Four of these join the legs of a crop-spraying drone to its two skids, so 8,000 are needed a year. The datum is the skid's axis where the leg meets it.

- Skid: an aluminium tube, 20 mm outside with a 1 mm wall, which runs through unbroken.
- Leg: the same tube, square to the skid. Its end stops 12.5 mm from the skid's axis.
- The ground lies 16 mm below the skid's axis; the part must stay clear of it when the machine stands.
- Landing load: 201 N upward from the skid into a leg that leans 18.7 degrees from upright, again and again.
- The joint must not turn or work loose in mud, rain and fertiliser.

Along the leg the load is 201 x cos 18.7° = 190 N. I do not want rivets to carry that alone, so the leg's end stands on a ledge inside the socket. On the tube's end face of 60 mm² this is 3 MPa, which is little for PA6-GF30.

The skid passes through a sleeve 40 mm long, and the leg enters a socket 23.5 mm deep. The walls are 3 mm, so the sleeve measures 26 mm and clears the ground by 3 mm. A 16 mm hole through the ledge avoids a thick lump where the branches meet.

The part is injection moulded, parted in the plane of both tubes, with cores for the three openings. These need draft, so the bores fit closely only at their inner ends. Epoxy fills the rest and makes the joint tight, and one rivet in each tube keeps it from turning or sliding.

The model, in build123d:

```python
"""Skid tee."""

import math
from build123d import *

DRAFT = 1
BORE_DRAFT = 0.6
RIVET_HOLE = 3.3
SOCKET_WALL = 3
SLIP = 0.1
LEG_D = 20
LEG_FROM = 12.5
BRACE_D = 16
TEE_HALF, TEE_BRANCH, TEE_RIVET = 20, 36, 27
CUT = Mode.SUBTRACT
ALONG_X, ALONG_Y = Plane.YZ, Plane(origin=(0, 0, 0), x_dir=(1, 0, 0), z_dir=(0, 1, 0))


def lean(length, angle=DRAFT):
    return length * math.tan(math.radians(angle))


def outline(points, r=0):
    """A face inside the points, with its corners rounded."""
    turn = sum(a[0] * b[1] - a[1] * b[0] for a, b in zip(points, points[1:] + points[:1]))
    face = Face(Wire.make_polygon([(*p, 0) for p in (points if turn > 0 else points[::-1])]))
    return face.fillet_2d(r, face.vertices()) if r else face


def turned(profile, plane=Plane.XY, mode=Mode.ADD, arc=360, start=0):
    """Revolves a profile of (radius, height) about the plane's normal."""
    section = outline(list(profile)).moved(Rot(0, 0, start) * Plane.XZ.location)
    add(Solid.revolve(section, arc, Axis.Z).moved(plane.location), mode=mode)


def peg(d, start, end, draft=0, plane=Plane.XY, mode=Mode.ADD):
    """A round boss along the plane's normal; it narrows by the draft on its way."""
    turned([(0, start), (d / 2, start), (d / 2 - lean(abs(end - start), draft), end), (0, end)], plane, mode)


def bore(d, start, end, draft=0, plane=Plane.XY):
    """A round hole; it widens by the draft on its way."""
    peg(d, start, end, -draft, plane, CUT)


branch_d = LEG_D

r, branch = LEG_D / 2 + SOCKET_WALL, branch_d / 2 + SOCKET_WALL
with BuildPart() as fitting:
    turned([(0, -TEE_HALF), (r - 0.8, -TEE_HALF), (r, 0.8 - TEE_HALF), (r, TEE_HALF - 0.8), (r - 0.8, TEE_HALF), (0, TEE_HALF)], ALONG_Y)
    turned([(0, 0), (branch - 1, 0), (branch, LEG_FROM + 2), (branch, TEE_BRANCH - 0.8), (branch - 0.8, TEE_BRANCH), (0, TEE_BRANCH)])
    for end in (-TEE_HALF, TEE_HALF):
        bore(LEG_D + SLIP, 0, end, BORE_DRAFT, ALONG_Y)
    bore(branch_d + SLIP, LEG_FROM, TEE_BRANCH, BORE_DRAFT)
    bore(branch_d - 4, 0, LEG_FROM, BORE_DRAFT)
    with Locations((0, 0, 0), (0, 0, TEE_RIVET)):
        bore(RIVET_HOLE, 0, LEG_D, plane=ALONG_X)
    if branch_d == BRACE_D:  # skipped here, as both tubes are 20 mm; a 16 mm branch would get a second rivet
        with Locations((0, 0, TEE_RIVET)):
            bore(RIVET_HOLE, 0, -LEG_D, plane=ALONG_X)

result = fitting.part
```
